- Floor, nose and tail of a tracked robot's welded, watertight hull.
- Datum: ground below the robot's centre; x forward, y left, z up, in mm.
- Side plates close it at y = ±159. A rim lies on its upper edges at z = 246, x = −285 and 378.
- Room: x within ±420, z above 50.
- Nose: M32 headlights with 54 mm flanges at y ±112, z 166; M22 camera at y 0, z 184.
- Tail, M22 units at (y, z): (42, 150), (−5, 165), (−58, 150), (−96, 135), (−122, 178).
- Floor: six press-in nuts, 9 mm shank, 3.8 long, at (x, y): (−8, −126), (8, 126), (±117, 0), (−8, −74), (0, 24).
- Two motor brackets, each on two M8 screws: x 191.8 ± 47 at y 102, and x −191.8 ± 47 at y −102. Each must shift 12 mm along x. From outside, a 44 mm cover on an O-ring of 34 mm bore seals each screw's hole, and a bonded seal lies under the screw's head. The motor's chain pulls along x, at most 2.5 kN at z 150.
- Stones and mud outside; 60 a year.

One sheet from tail to nose leaves no seam across the floor, where stones strike and water stands. It is laser-cut from 5052-H32, which folds and welds well, and bent six times.

The floor is 4 mm thick because the press-in nuts need 3.8 mm of wall. The inside bend radius is 6 mm, one and a half thicknesses. Nose and tail stand upright from z = 104 to 207, so lamps, cameras and switches seat on flat metal. Below that the sheet slopes in to the floor at z = 60, which lets the hull ride up on an edge.

Panel holes are 22.3 and 32.3 mm. The nut holes are reamed to 9 mm for their press fit.

The brackets' holes are slots 9 mm wide and 21 long, which gives the 12 mm of shift. With a bracket shifted 6 mm either way, the slot's far end lies 10.5 + 6 = 16.5 mm from the screw, still inside the O-ring's 17 mm. At its peak the chain pulls 86 mm above the floor's inside, so each screw pair sees 2.5 × 86 / 94 = 2.3 kN up and down.

CAD program (CadQuery, mm):

```python
"""Belly. Here x is forward, y up and z to the right, from the brief's origin: its (x, y, z) is (x, z, -y) here."""

import cadquery as cq
from math import cos, radians

CLEAR = {3: 3.4, 4: 4.5, 5: 5.5, 6: 6.6, 8: 9}  # ISO 273 clearance holes
SEALED_NUTS = {3: (5.5, 3, 8, 4), 6: (9, 3.8, 12, 5)}
WHEELBASE = 620
AXLE_X = WHEELBASE / 2
HULL_Y, SIDE_T, BELLY_T, BELLY_BEND = 165, 6, 4, 6
FLOOR_Z = 60
DECK_Z = 258
DECK_T = 6
RIM_T = 6
RIM_Z = DECK_Z - DECK_T - RIM_T
NOSE_X, TAIL_X, DECK_FRONT, DECK_REAR, FLOOR_X, CHIN_Z, BROW_Z = 400, -390, 378, -285, 348, 104, 207
HULL_LINE = ((DECK_REAR, RIM_Z), (TAIL_X, BROW_Z), (TAIL_X, CHIN_Z), (-FLOOR_X, FLOOR_Z), (FLOOR_X, FLOOR_Z), (NOSE_X, CHIN_Z), (NOSE_X, BROW_Z), (DECK_FRONT, RIM_Z))
INNER_Y = HULL_Y - SIDE_T
LAMP_Y = 112
LAMP_Z = 166
LAMP_THREAD = 32
PANEL_THREAD = 22
PANEL_HOLE = 0.3
FRONT_CAMERA = (0, 184)  # y, z
REAR_CAMERA, STOP_AT, SWITCH_AT, CHARGE_AT, ANTENNA_AT = (42, 150), (-5, 165), (-58, 150), (-96, 135), (-122, 178)  # on the tail
CHAIN_SPAN = 119
CHAIN_SLOPE = 6.5
TRACK_MOTOR = dict(square=80, gear_l=85, length=225, pilot=70, bolt_r=45, shaft=19, shaft_l=45, key=(6, 28), face_y=94)
MOTOR_X = AXLE_X - CHAIN_SPAN * cos(radians(CHAIN_SLOPE))
BRACKET_T = 16
BRACKET_BOLT_X = 47
CHAIN_TAKE_UP = 12
TRAY_BOLTS = ((-8, -126), (8, 126), (117, 0), (-117, 0), (-8, -74), (0, 24))


def round_bends(sheet, points, radius):
    edges = [sheet.edges(cq.selectors.NearestToPointSelector(p.toTuple())).val() for p in points]
    return sheet.newObject(edges).fillet(radius)


def folded(line, thickness, radius, half_width):
    """A bent sheet whose metal lies to the left of the line, with its inside bend radius; every bend turns left."""
    points = [cq.Vector(x, y, 0) for x, y in line]
    lefts = [cq.Vector(0, 0, 1).cross(b - a).normalized() for a, b in zip(points, points[1:])]
    other = [p + (m + n) * (thickness / (1 + m.dot(n))) for p, m, n in zip(points, [lefts[0], *lefts], [*lefts, lefts[-1]])]
    sheet = cq.Workplane("XY").polyline(points + other[::-1]).close().extrude(half_width, both=True)
    sheet = round_bends(sheet, other[1:-1], radius)
    return round_bends(sheet, points[1:-1], radius + thickness)


# Workplanes on the outside of the sheet, with the brief's axes
nose = cq.Workplane(cq.Plane((NOSE_X, 0, 0), (0, 0, -1), (1, 0, 0)))  # y, z
tail = cq.Workplane(cq.Plane((TAIL_X, 0, 0), (0, 0, -1), (1, 0, 0)))  # y, z
floor = cq.Workplane(cq.Plane((0, FLOOR_Z, 0), (1, 0, 0), (0, 1, 0)))  # x, y

LAMP_PLACES = [(side * LAMP_Y, LAMP_Z) for side in (-1, 1)]
TAIL_PLACES = [REAR_CAMERA, STOP_AT, SWITCH_AT, CHARGE_AT, ANTENNA_AT]
BRACKET_BOLTS = [(end * MOTOR_X + i * BRACKET_BOLT_X, end * (TRACK_MOTOR["face_y"] + BRACKET_T / 2)) for end in (1, -1) for i in (-1, 1)]

belly = folded(HULL_LINE, BELLY_T, BELLY_BEND, INNER_Y)
belly = belly.cut(nose.pushPoints(LAMP_PLACES).circle((LAMP_THREAD + PANEL_HOLE) / 2).extrude(-BELLY_T))

# IEC 60947-5-1 panel holes
belly = belly.cut(nose.pushPoints([FRONT_CAMERA]).circle((PANEL_THREAD + PANEL_HOLE) / 2).extrude(-BELLY_T))
belly = belly.cut(tail.pushPoints(TAIL_PLACES).circle((PANEL_THREAD + PANEL_HOLE) / 2).extrude(BELLY_T))

belly = belly.cut(floor.pushPoints(TRAY_BOLTS).circle(SEALED_NUTS[6][0] / 2).extrude(BELLY_T))

# slots that tension the chains
belly = belly.cut(floor.pushPoints(BRACKET_BOLTS).slot2D(CLEAR[8] + CHAIN_TAKE_UP, CLEAR[8]).extrude(BELLY_T))

result = belly
```
